Between a motor shaft and its encoder shaft sit two steel hubs, 20 mm in diameter, facing each other 3 mm apart. Each has a ground slot across its face, 4 mm wide and 4.5 mm deep; the two slots stand at right angles. The slider you are to design passes the rotation from one to the other.

The shafts may be 0.2 mm out of line and move a little along the axis. Their ends, 8 mm in diameter, stand 1.8 mm above the slot floors. The encoder needs about 0.03 N m when the motor accelerates hardest, and there must be no lash up to 0.1 N m. Speed reaches 3000 rpm, temperature about 90 °C. The slots are greased. Steel must not rub on steel. Quantity: 12,000 a year.

I mould the slider in PPS-GF40, a bearing grade with PTFE: it keeps most of its stiffness at 90 °C and slides on steel.

A disc of 20 × 2 mm leaves 0.5 mm to each hub. Two tongues stand on each side, 4.5 mm high, from 4.5 to 9.5 mm radius, so they pass the shaft ends with 0.5 mm to spare.

A plain tongue would need play to slide. Here one flank is solid and bears on the slot over its whole face. A 1 mm slit frees a lip on the other side, 1 mm thick, which stands 0.08 mm proud. Pressed in, new lips hold the tongues on their flanks with 37 N, which at 9.5 mm carries 0.35 N m before a tongue lifts off. The lips also take up wear.

The width over the lips, 4.08 mm, must hold within 0.02, because the squeeze is so small. That is closer than usual for moulding, so the tool is tuned and each lot gauged. The lips lean outward toward their tips and would lock in a tool that only opens along the axis, so a slide on each side of the disc shapes their outer flanks.

Lips 0.8 mm thick and 0.05 mm proud would miss the 0.1 N m: at 4.03 mm the squeeze is only 0.03, which gives 7 N and 0.07 N m. And that is new and cold: held bent for years at 90 °C, the lips keep only about half their force, so even at 4.05 mm the 12 N fall to 6 N and 0.06 N m. At 1 mm thick they are nearly twice as stiff, and at 4.08 mm the least squeeze is 0.06, with 28 N when new and 14 N after years of heat, which still carries 0.13 N m; the greatest, 0.1, strains a lip's root by 0.85%, a little over half of what breaks it.

That bending pulls at the root's outer corner, where a sharp edge could crack. A radius of 0.3 mm keeps the peak there to about 1.4 times the 0.85%, or three quarters of what breaks it. The slots' mouths are chamfered by 0.5 mm and clear it.

The part in FreeCAD (millimetres):

```python
"""Coupling slider."""

import math

import FreeCAD as App
import Part
from FreeCAD import Vector

COUPLING_D = 20
TONGUE_W = 4
TONGUE_H = 4.5
TONGUE_R = (4.5, 9.5)
SLIDER_T = 2
SLIDER_BORE = 5
LIP_T, LIP_SLIT, LIP_PRELOAD, LIP_RELIEF = 1, 1, 0.08, 0.05


def outline(points):
    """A closed figure through (y, z) or (y, z, corner radius)."""
    corners = [Vector(0, p[0], p[1]) for p in points]
    spans = []
    for i, p in enumerate(points):
        corner = corners[i]
        if len(p) == 3:
            radius = p[2]
            before = (corners[i - 1] - corner).normalize()
            after = (corners[(i + 1) % len(corners)] - corner).normalize()
            half = before.getAngle(after) / 2
            setback = radius / math.tan(half)
            middle = (before + after).normalize() * (radius / math.sin(half) - radius)
            spans.append((corner + before * setback, corner + middle, corner + after * setback))
        else:
            spans.append((corner,))
    edges = []
    for i, span in enumerate(spans):
        edges.append(Part.LineSegment(spans[i - 1][-1], span[0]).toShape())
        if len(span) == 3:
            edges.append(Part.Arc(*span).toShape())
    return Part.Face(Part.Wire(edges))


w, root, top, lead = TONGUE_W / 2, SLIDER_T / 2, SLIDER_T / 2 + TONGUE_H, 0.3
back = w - LIP_RELIEF - LIP_T
# a foot inside the disc carries the radius at the lip's outer root
tongue = outline([(-w, 0), (w + 0.5, 0), (w + 0.5, root), (w - LIP_RELIEF, root, 0.3), (w + LIP_PRELOAD, top - lead), (w + LIP_PRELOAD - lead / 2, top), (back + 0.05, top), (back, root, 0.3),
                  (back - LIP_SLIT, root, 0.3), (back - LIP_SLIT - 0.05, top), (lead - w, top), (-w, top - lead)])
tongues = []
for x in (TONGUE_R[0], -TONGUE_R[1]):
    tongues.append(tongue.translated(Vector(x, 0, 0)).extrude(Vector(TONGUE_R[1] - TONGUE_R[0], 0, 0)))
crossed = [t.rotated(Vector(0, 0, 0), Vector(1, 0, 0), 180).rotated(Vector(0, 0, 0), Vector(0, 0, 1), 90) for t in tongues]

slider = Part.makeCylinder(COUPLING_D / 2, SLIDER_T, Vector(0, 0, -SLIDER_T / 2))
slider = slider.multiFuse(tongues + crossed)
slider = slider.cut(Part.makeCylinder(SLIDER_BORE / 2, SLIDER_T + 2, Vector(0, 0, -SLIDER_T / 2 - 1)))

result = slider.removeSplitter()
Part.show(result)
```
